Around the touchscreen on an instrument's front panel, this part frames the picture, covers the cut edge and holds the screen. Taking the screen's centre on the panel's front face as datum, the 3 mm panel has a 76 x 60 mm opening and four 6.8 mm holes on an 88 x 52 mm grid; behind each hole stands a 6 mm spacer with a 6.2 mm bore, and on the spacers lies the screen's 1.6 mm board, with 3.2 mm holes on the same grid. The visible picture is 72 x 54 mm, a handle begins 56 mm to the right, a nameplate 50 mm below and the panel ends 46 mm above; it works indoors under finger pressure, 600 a year.

No fastener should show at the front, so the frame carries its own bosses and the screws enter from behind the board. That shape suits injection moulding, in ABS.

The frame is 100 x 80 x 3 mm and covers the panel opening by at least 10 mm all round. Its window is 72 x 54 mm at the back and opens to 84 x 64 mm at the front, so that a finger reaches the picture's edge.

Four bosses, tapering from 6.0 to 5.7 mm, pass through the panel and the spacers. They are 8.5 mm long where panel and spacer together measure 9 mm. The screws therefore pull the board onto the spacers and clamp the panel, and do not bottom on the bosses. Pilot holes of 2.3 to 2.45 mm take 2.9 mm tapping screws.

The part in FreeCAD (millimetres):

```python
"""Bezel."""

import math

import FreeCAD as App
import Part
from FreeCAD import Vector

BOTH = (-1, 1)
PANEL_T = 3
SCREEN_W = 72
SCREEN_H = 54
BEZEL_W, BEZEL_H, BEZEL_T, BEZEL_RIM = 100, 80, 3, 8
BOSS_GRID = (88, 52)
BOSS_D = 6
SPACER_H = 6


def rectangle(w, h, z):
    x, y = w / 2, h / 2
    return Part.makePolygon([
        Vector(-x, -y, z), Vector(x, -y, z), Vector(x, y, z), Vector(-x, y, z), Vector(-x, -y, z),
    ])


def rounded_rectangle(w, h, r, z):
    x, y = w / 2 - r, h / 2 - r
    corners = ((x, y, 0), (-x, y, 90), (-x, -y, 180), (x, -y, 270))
    arcs = [Part.makeCircle(r, Vector(cx, cy, z), Vector(0, 0, 1), a, a + 90) for cx, cy, a in corners]
    edges = []
    for i, arc in enumerate(arcs):
        following = arcs[(i + 1) % 4]
        edges += [arc, Part.makeLine(arc.Vertexes[-1].Point, following.Vertexes[0].Point)]
    return Part.Wire(edges)


def taper(d0, d1, z0, z1, places):
    return [Part.makeCone(d0 / 2, d1 / 2, z1 - z0, Vector(x, y, z0)) for x, y in places]


bosses = [(s * BOSS_GRID[0] / 2, t * BOSS_GRID[1] / 2) for s in BOTH for t in BOTH]
length = PANEL_T + SPACER_H - 0.5

inset = BEZEL_T * math.tan(math.radians(1.5))
bezel = Part.makeLoft([
    rounded_rectangle(BEZEL_W, BEZEL_H, 1.5, 0),
    rounded_rectangle(BEZEL_W - 2 * inset, BEZEL_H - 2 * inset, 1.5 - inset, BEZEL_T),
], True, True)
bezel = bezel.cut(Part.makeLoft([
    rectangle(SCREEN_W, SCREEN_H, 1),
    rectangle(BEZEL_W - 2 * BEZEL_RIM, BEZEL_H - 2 * BEZEL_RIM, BEZEL_T),
], True))
bezel = bezel.cut(Part.makeBox(SCREEN_W, SCREEN_H, 1, Vector(-SCREEN_W / 2, -SCREEN_H / 2, 0)))
bezel = bezel.multiFuse(taper(BOSS_D - 0.3, BOSS_D, -length, 0, bosses)).removeSplitter()
bezel = bezel.cut(taper(2.45, 2.3, -length, 0.8, bosses))

result = bezel
Part.show(result)
```
